- The steel hook of a latch that locks a drawn-out server slide.
- Datum: its pivot, a 5.8 mm steel shoulder. Forward is the way the server is drawn.
- Locked, it lies between the ends of two fixed steel lugs, 1.2 mm thick. They stand about 20 and 26 mm in front of the pivot, and 8.3 to 9.7 mm to one side.
- Load: 250 N from either lug, along the slide. This must not push the hook out.
- It must be free of both lugs after turning 7 degrees.
- A plastic lever carries it in a pocket 1.2 mm deep and turns it. The finger presses the lever about 57 mm in front of the pivot.
- Between the pocket's floor and the pivot's head there is 1.4 mm.
- It rides over a lug at every full stroke, 2,000 times or more.
- 200,000 a year.

The front lug's end meets the hook flat, on about 1.2 x 1.2 mm, so 250 N gives 174 MPa. The rear lug's end stands askew to the hook's face and meets it only with its outer edge. That edge, of S355 steel, is crushed until about 250 / (1.2 x 355) = 0.6 mm of it bears, so the hook must stand 355 MPa there. The hook also rubs over the lugs at every stroke. That calls for a hard metal: 301 stainless strip, rolled spring-hard, 1.2 mm thick, which fills the pocket and needs no plating.

The hook reaches 10.9 mm to the side of the pivot at its front corner and 10.4 mm at its rear one. Turned 7 degrees, its tip comes in to 7.9 mm and clears the lugs by 0.4 mm. A tip 0.4 mm longer would come in only to 8.3 mm, level with the front lug's edge, with nothing left for play, and would come free only as the lever goes on to its stop at 8.5 degrees. Locked, the hook still covers the lugs' ends, which reach out to 9.7 mm. Both its faces stand nearly square to the line to the pivot, so a push from either lug goes almost straight into the pivot and hardly turns the hook.

A tail about 4 mm wide runs on to 55 mm from the pivot. It ends near the finger's place, and the pocket's wall pushes on its last 20 mm to lift the hook. The 6 mm hole runs freely on the shoulder and bears 250 / (5.8 x 1.2) = 36 MPa.

It is a flat blank with rounded corners, cut in a compound die and tumbled.

The part in FreeCAD (millimetres):

```python
"""Pawl. Its hook lies between the two fixed lugs when the server is drawn out."""

import math

import FreeCAD as App
import Part
from FreeCAD import Vector

T = 1.2
PIVOT_D = 6
HOOK = [(21.7, -7.8, 0.4), (20.2, -10.4, 0.3), (24.6, -10.9, 0.3), (26.7, -4.8, 0.6)]  # both faces stand nearly square to the line to the pivot, so that a load doesn't push it out, and the finger can lift it out under load; the tip is short enough to clear the lugs after 7 degrees
PAWL = [(-5.5, 5, 5), (-5.5, -4.8, 4.5), *HOOK, (55, -4.8, 1), (55, -1, 1), (8, -1, 2), (3, 5, 4)]


def outline(corners):
    """A face from corners with their radii."""
    points = [Vector(x, y, 0) for x, y, radius in corners]
    arcs = []
    for i, (x, y, radius) in enumerate(corners):
        corner = points[i]
        back = (points[i - 1] - corner).normalize()
        ahead = (points[(i + 1) % len(points)] - corner).normalize()
        half = back.getAngle(ahead) / 2
        length = radius / math.tan(half)
        middle = (back + ahead).normalize() * (radius / math.sin(half) - radius)
        arcs.append((corner + back * length, corner + middle, corner + ahead * length))
    edges = []
    for i, arc in enumerate(arcs):
        edges.append(Part.LineSegment(arcs[i - 1][2], arc[0]).toShape())
        edges.append(Part.Arc(*arc).toShape())
    return Part.Face(Part.Wire(edges))


pivot = Part.makeCylinder(PIVOT_D / 2, T)
result = outline(PAWL).extrude(Vector(0, 0, T)).cut(pivot)
Part.show(result)
```
